The welded pad frame of a vacuum glass lifter has open tube ends that must be covered, so that dirt doesn't collect in them.

- Close the square end of a steel tube 50 x 50 mm with a 3 mm wall; its outer corners have a radius of 4.5 mm and its inner corners 1.5 mm.
- It is welded on all round, flat against the sawn end. The weld should not stand out beyond the tube's sides.
- The tube's other end is welded to the frame all round, so heated air has no other way out.
- It carries no load. The frame is painted and works on building sites.
- 480 a year.

The cap only has to cover the opening and take a weld, so it is a flat plate of S355, 3 mm thick like the tube's wall, cut by laser.

It measures 46 x 46 mm. That leaves a 2 mm step to the tube's outside on every side, where the fillet weld lies without standing proud. The opening is 44 mm wide, so the plate still rests on 1 mm of wall all round. Its corners have a radius of 3 mm, which follows the tube and still covers the inner corners.

A 4 mm hole in the middle lets hot air out. Without it, the pressure in the closed tube would blow through the last of the weld pool. The laser cuts it in the same pass. Left open, it would let rain into the tube, which would then rust from inside, where no paint reaches. So the hole is closed with a dab of polyurethane sealant once the frame is painted and the tube is dry. The dab is pressed in until it fills the hole, so that a knock on site doesn't wipe it off.

The part in build123d (millimetres):

```python
"""Tube cap."""

from build123d import *

TUBE = 50
CAP_T = 3
CAP_LAND = 2
VENT_D = 4  # filled with sealant after painting
BASE = (Align.CENTER, Align.CENTER, Align.MIN)
CUT = Mode.SUBTRACT


def rod(d, start, end, at=(0, 0), mode=Mode.ADD, plane=Plane.XY):
    """A cylinder along the plane's normal."""
    with Locations(plane.location * Pos(*at, min(start, end))):
        Cylinder(d / 2, abs(end - start), align=BASE, mode=mode)


def block(xs, ys, zs, mode=Mode.ADD, r=0):
    """A box between two values on each axis, with its upright edges rounded by r."""
    with BuildSketch(Plane.XY.offset(min(zs))) as section:
        with Locations((sum(xs) / 2, sum(ys) / 2)):
            size = abs(xs[1] - xs[0]), abs(ys[1] - ys[0])
            RectangleRounded(*size, r) if r else Rectangle(*size)
    extrude(section.sketch, abs(zs[1] - zs[0]), mode=mode)


def both(size):
    return -size / 2, size / 2


def pierce(points, d, thickness):
    for point in points:
        rod(d, 0, thickness, point, CUT)


def end_plate(w, h, thickness):
    """Closes a tube's end, with a land for the weld."""
    block(both(w - 2 * CAP_LAND), both(h - 2 * CAP_LAND), (0, thickness), r=3)


def cap_plate(w, h):
    end_plate(w, h, CAP_T)
    pierce([(0, 0)], VENT_D, CAP_T)


with BuildPart() as cap:
    cap_plate(TUBE, TUBE)

result = cap.part
```
